- Closes a pocket in the wall of a pool cleaner's ASA tub, and keeps a coated steel bar dry and in place.
- Datum: the tub's vertical axis, and the pocket's rim as height 0.
- The rim is an edge 1.8 mm wide on three sides. Its straight inner side lies 120.5 mm from the axis and is 95 mm long. The fourth side is the tub's own wall, at radius 142.5 mm, with no ledge.
- The bar weighs 0.21 kg. It stands from 123.3 to 135.3 mm from the axis, is 74 mm long, and its top lies 13.5 mm below the rim.
- A filter rests on the finished cover, at height 2.5 mm.
- The tub is turned upside down to empty it. Under water, 20 kPa presses on the cover.
- It is never opened again.
- 200,000 a year.

The cover must seal for life, so it is bonded. ASA matches the tub, so one adhesive suits both sides and both swell alike. It is injection moulded.

The plate is 2.5 mm thick, which brings it level with the filter's seat. Across the pocket's 20 mm, 20 kPa gives 0.02 × 20² / 8 = 1 N mm per mm of length, or 1 MPa. Its outer edge follows a radius of 142.3 mm, which leaves 0.2 mm to the tub's wall for adhesive.

The bar's top is 13.5 mm down, so two ribs, 12 mm long and 1.8 mm thick, reach 12.9 mm below the plate. They stand 25 mm each side of the middle and stop 0.6 mm short of the bar, so a thick coating can't hold the cover off its adhesive. The bar is glued in; should the glue let go, they carry its 2 N when the tub is inverted.

The model, in FreeCAD:

```python
"""Ballast cover.

Z is the tub's axis, and z = 0 is the pool floor: the pocket's rim, height 0 in the brief, lies at z = 59.5.
"""

import math

import FreeCAD as App
import Part
from FreeCAD import Vector

FINE = 0.6  # degrees: ribs, bosses and bores
BOTTOM = 12
SEAM = 62
TUB_R = 144
TUB_WALL, FLOOR_T = 3, 4
FLOOR = BOTTOM + FLOOR_T
POCKET_R = 120
POCKET_W = 96
BALLAST, BALLAST_R, BALLAST_PLAY, COVER_T = (12, 74, 30), 129.3, 0.6, 2.5


def oblong(size, z, grow=0.0):
    """A rectangular wire (width, length) at height z, grown all round."""
    x, y = size[0] / 2 + grow, size[1] / 2 + grow
    return Part.makePolygon([Vector(-x, -y, z), Vector(x, -y, z), Vector(x, y, z), Vector(-x, y, z), Vector(-x, -y, z)])


def drafted(size, wide, narrow, draft):
    """A prism with this outline at height `wide`, which tapers toward height `narrow`."""
    inset = abs(narrow - wide) * math.tan(math.radians(draft))
    return Part.makeLoft([oblong(size, narrow, -inset), oblong(size, wide)], True, True)


def make_ballast_cover():
    """Closes a wall pocket on a bead of adhesive."""
    under = SEAM - COVER_T
    plate = Part.makeBox(30, POCKET_W, COVER_T, Vector(POCKET_R, -POCKET_W / 2, under))
    corners = [
        e for e in plate.Edges
        if abs(e.CenterOfMass.x - POCKET_R) < 1e-6 and abs(e.Length - COVER_T) < 1e-6
    ]
    plate = plate.makeFillet(4, corners)
    plate = plate.common(Part.makeCylinder(TUB_R - TUB_WALL + 1.3, COVER_T, Vector(0, 0, under)))
    rib = drafted((12, 1.8), under, FLOOR + BALLAST[2] + BALLAST_PLAY, FINE)
    ribs = [rib.translated(Vector(BALLAST_R - 0.4, y, 0)) for y in (25, -25)]
    return plate.multiFuse(ribs).removeSplitter()


result = make_ballast_cover()
Part.show(result)
```
